The sliding table of a printing machine rests on pads on a steel deck. Two M16 studs (pitch 2 mm) hang from it through 56 mm holes in the deck, and something on each stud has to keep the table from tipping up.

Take the hole's centre at the deck's underside as datum. The stud moves with the table by up to 10 mm in x and in y. The piece slides along under the deck with a gap of about 0.1 mm, which is set at assembly; a thin M16 nut below locks it. There is at least 60 mm of free room round the stud's middle position.

Someone leaning on the table's front edge with 600 N pulls each stud up with about 280 N. Make 400 a year.

The piece must bridge a 56 mm hole wherever the stud stands, and its height must be adjustable. A threaded disc does both: it screws up the stud to a 0.1 mm feeler, and the nut locks it.

A diameter of 76 mm follows from the travel. With the stud 10 mm off centre, the near rim is still 38 - 10 = 28 mm from the hole's centre, just at its edge. At the full diagonal a crescent of 4 mm opens on one side, but the rest still bears on the deck.

The disc is laser cut from 7.94 mm S235 and tapped M16 through, which gives four turns for 280 N. That thickness also keeps the disc square on its stud when the nut is tightened. It is tumbled, so that no burr scrapes the deck, and zinc plated.

The part in OpenSCAD (millimetres):

```openscad
// Hold down disc, from the middle of its lower face. The deck's underside is at z = 8.04.

$fn = 96;

PLATE_8 = 7.94;
HOLD_DOWN_THREAD = 16;
HOLD_DOWN_DISC = 76;

eps = 0.01;

module hold_down_disc() {
    sleeve(HOLD_DOWN_THREAD, HOLD_DOWN_DISC, PLATE_8);
}

module sleeve(bore, outside, length) {
    difference() {
        cylinder(d = outside, h = length);
        translate([0, 0, -eps])
            cylinder(d = bore, h = length + 2 * eps);
    }
}

hold_down_disc();
```
